Background: a skid-steered rover drives each wheel through a short shaft with a chain sprocket inside the body and the wheel outside.

Requirements, with positions in mm from the outer face of the outboard bearing, outwards positive:

- Bearings: two of 12 bore and 8 width, at -8 to 0 and -43 to -35; inner rings 17.1 across. The shaft must hold them against thrust both ways.
- Wheel hub: 12 bore, 27 long, starting at +4, with a keyway for a 4 mm key. It is clamped endways by a washer on its outer face; the wheel's plane is at +28.
- Sprocket: 12 bore, 4 mm key, from -58.4 to -44.3. Its own set screw presses on the key and holds it endways.
- Nothing may reach beyond -66.
- Torque up to 14 N m if one wheel grips alone. The tyre, 110 in radius, takes 181 N up and 145 N sideways at the ground. The laden rover weighs 33 kg.
- Damp grass and dust, no paint on the seats.
- 800 shafts a year.

Bending decides the material. At the outboard bearing's middle the moment is 145 x 110 + 181 x 32 = 21.7 N m. On the plain 12 mm section there that is about 128 MPa. Where the hub's keyway starts, at +5.5, the moment is still 145 x 110 + 181 x 22.5 = 20.0 N m. On the weakened section that is about 152 MPa, and about 172 MPa with the 14 N m of twist. Stainless 303 yields near 240 MPa, turns well and needs no coating.

The shaft turns under its load, so the bending reverses at every turn and fatigue counts too. The collar's corners and the keyway's ends about double the stress, and machined 303 endures some 190 MPa. The laden rover puts about 81 N on each wheel, and 65 N sideways when it skids round: 65 x 110 + 81 x 32 = 9.7 N m, or 57 MPa, doubled 115 MPa, which the shaft endures. The full 21.7 N m gives 256 MPa, so the shaft bears it in jolts but not at every turn without end.

Sharp corners at the collar would be worse than that doubling, so each has a 0.3 mm radius, the most that a 6001 bearing allows. The hub's bore has a 0.5 mm chamfer, which clears it too.

A collar, 16 mm across and 4 mm long, stops the outboard bearing and gives the hub its face. It is smaller than the 17.1 mm inner ring, so it can't rub on the outer one. A circlip in an 11.5 mm groove takes the thrust the other way. The bearing length is 12.01 mm for a light press; both ends are 11.98 mm, so that hub and sprocket slide on.

The outer end stops at +30, 1 mm inside the hub, so an M6 end screw clamps the hub and not the shaft. Both keyways, 16 mm long, lie in line and are milled in one clamping.

CAD program (build123d, mm):

```python
"""Axle."""

from build123d import *

M6_PILOT = 5
LEAD_IN = 0.5
PRESS = 0.01
AXLE_D, AXLE_SEAT_D, COLLAR_D, COLLAR_L = 12, 11.98, 16, 4
COLLAR_FILLET = 0.3  # the most that a 6001 bearing allows
AXLE_ENDS, AXLE_THREAD_L, AXLE_PILOT_L = (-63, 30), 12, 15  # from the collar
CLIP_GROOVE_D, CLIP_GROOVE = 11.5, (-44.3, -43.2)  # DIN 471 12 x 1
KEY_W = 4
KEY_L = 16
KEY_DEPTH = 2.5
KEY_AT = (-53.5, 13.5)


def half_section(points):
    """Half the section of a round piece, as (radius, z)."""
    with BuildSketch(Plane.XZ) as section:
        Polygon(*points, align=None)
    return section.sketch


inner, outer = AXLE_ENDS
steps = [(AXLE_SEAT_D, inner, CLIP_GROOVE[0]), (CLIP_GROOVE_D, *CLIP_GROOVE), (AXLE_D + PRESS, CLIP_GROOVE[1], 0), (COLLAR_D, 0, COLLAR_L), (AXLE_SEAT_D, COLLAR_L, outer)]
with BuildPart() as shaft:
    revolve(half_section([(0, steps[0][1]), *[(d / 2, z) for d, *ends in steps for z in ends], (0, outer)]), Axis.Z)
    rims = shaft.edges().filter_by(GeomType.CIRCLE).group_by(Axis.Z)
    chamfer(rims[0] + rims[-1], LEAD_IN)
    for z in (0, COLLAR_L):  # the collar's corners, where the shaft is bent most
        corner = shaft.edges().filter_by(GeomType.CIRCLE).filter_by_position(Axis.Z, z - 0.1, z + 0.1).sort_by(SortBy.RADIUS)[0]
        fillet(corner, COLLAR_FILLET)
    with Locations((0, 0, outer)):
        Hole(M6_PILOT / 2, AXLE_PILOT_L)
        Hole(3, AXLE_THREAD_L)
    with BuildSketch(Plane.YZ.offset(AXLE_D / 2 - KEY_DEPTH)):
        with Locations(*[(0, z) for z in KEY_AT]):
            SlotOverall(KEY_L, KEY_W, rotation=90)
    extrude(amount=KEY_W, mode=Mode.SUBTRACT)

result = shaft.part
```
